If an actuator's rod is driven too far in, its tail hits this piece. The catch is that the piece spins with the rotor, at up to 2,250 rpm, and the rod doesn't turn. After a hit the motor must be able to back off: at 8,000 N the screw's own lead gives 5 N m of help, less its friction.

Call the nut's rear end face z 0, forward positive. The nut's mouth is 24.9 mm wide there and keeps the piece in. Behind it is a pocket 26.2 mm across and 5 mm deep, with a rubber-like bumper 18.5 mm across in its floor, which stands 2.2 mm out of it when free; round the bumper a ledge starts at 22.4 mm. The piece should yield 2 mm before it lands on that ledge. The rod's tail is hardened, flat, 13.5 mm across, and must first touch at z 0.5. Some grease gets there. 500 a year.

Friction at a large radius would lock this stop. If the tail met a flat disc, 8,000 N at a friction of 0.15 would give about 5.4 N m, more than the screw's help. So the face is a dome of 100 mm radius, 0.5 mm high. The contact is then only some 1.7 mm in radius, and friction falls to about 1.2 N m.

The price is pressure, about 1,270 MPa at the tip, and bending, near 1,100 MPa with the disc resting on the ledge. Both call for hard steel: 100Cr6, turned, hardened, ground and polished on the dome.

The disc is 26 mm across. It slides in the 26.2 mm pocket and can't pass the nut's 24.9 mm mouth. At 3 mm thick it leaves 2 mm of the pocket for the bumper to give. With its rim against the nut, the dome's tip stands at z 0.5, where the rod has to touch first.

CAD program (FreeCAD, mm):

```python
"""Stop button. Here z 0 is its rear face; the nut's rear end face, the brief's z 0, is at z 3 when the rim rests against it."""

import math
import FreeCAD as App
import Part
from FreeCAD import Vector

EDGE = 0.3
BUTTON_D, BUTTON_T, DOME_R, DOME_H = 26, 3, 100, 0.5  # the rod's tail pivots on the dome's tip, so the turning stop can't lock


def rim(shape, z):
    return [e for e in shape.Edges if abs(e.CenterOfMass.z - z) < 1e-4]


part = Part.makeCylinder(BUTTON_D / 2, BUTTON_T)
part = part.makeChamfer(EDGE, rim(part, 0))
part = part.makeChamfer(0.2, rim(part, BUTTON_T))

dome = Part.makeSphere(DOME_R, Vector(0, 0, BUTTON_T + DOME_H - DOME_R), Vector(0, 0, 1),
                       math.degrees(math.asin(1 - DOME_H / DOME_R)), 90, 360)

result = part.fuse(dome).removeSplitter()
Part.show(result)
```
